The detachable neck of a saxophone needs a precise end that fits the socket on the body. Take the socket's top face as the datum.

- Socket: 24.50 mm bore, 17 mm deep to the end of the body tube, with a top face 27 mm across. Its upper 8 mm is slit and pinched by a screw.
- Neck tube: 24.0 mm outside, 0.8 mm wall, slightly tapered. Its end sits 2 mm above the datum and is soldered in.
- The player fits, turns and removes the neck by hand, daily.
- The joint must hold breath at 0.025 bar, and the neck must always seat at the same height.
- The bore should run on from the neck's without a step.
- 600 pieces a year, wetted by breath.

Sealing depends on the fit, so the outside is turned to 24.47 mm, which leaves 0.03 mm in the socket. The fitting diameter and the bore are cut in one chucking, so they share an axis. C360 brass turns cleanly and solders well.

A 27 mm collar, 2 mm thick, lands on the socket's top face and sets the height. The plug below it is 16.8 mm long, 0.2 mm short of the socket's depth, so the collar always touches first. Its tip is tapered by 0.3 mm to lead it in.

The 22.4 mm bore equals the neck's. That leaves a wall of 1.0 mm, which the pinch can grip without a thicker step in the air path.

Above the collar, a 24.1 mm socket 4 mm deep holds the neck tube, with 0.05 mm all round for solder. The part is silver plated, with the fitting diameter masked.

The model, in CadQuery:

```python
"""Tenon. The neck stands in its collar, on the ledge at z = 0, which is 2 mm above the socket's top face."""

import cadquery as cq

WALL = 0.8
BODY_LENGTH = 453
NECK_RADIUS = 12
RECEIVER_TOP = 470
TENON_D, TENON_PLAY, COLLAR_D, LEDGE = 24.5, 0.03, 27, 2  # neck face: 24.5 mm tenon
GAP = 0.05  # filled by solder or glue


def turned(profile):
    """A piece turned about z from its (radius, z) outline."""
    return cq.Workplane("XZ").polyline(profile).close().revolve(360, (0, 0), (0, 1))


r = (TENON_D - TENON_PLAY) / 2
socket = NECK_RADIUS + GAP
bore = NECK_RADIUS - WALL
long = RECEIVER_TOP + LEDGE - BODY_LENGTH - 0.2
collar = [(COLLAR_D / 2, -LEDGE), (COLLAR_D / 2, 0), (COLLAR_D / 2 - 0.8, 1), (COLLAR_D / 2 - 0.8, 4)]

result = turned([(bore, -long), (r - 0.3, -long), (r, 0.5 - long), (r, -LEDGE), *collar, (socket, 4), (socket, 0), (bore, 0)])
```
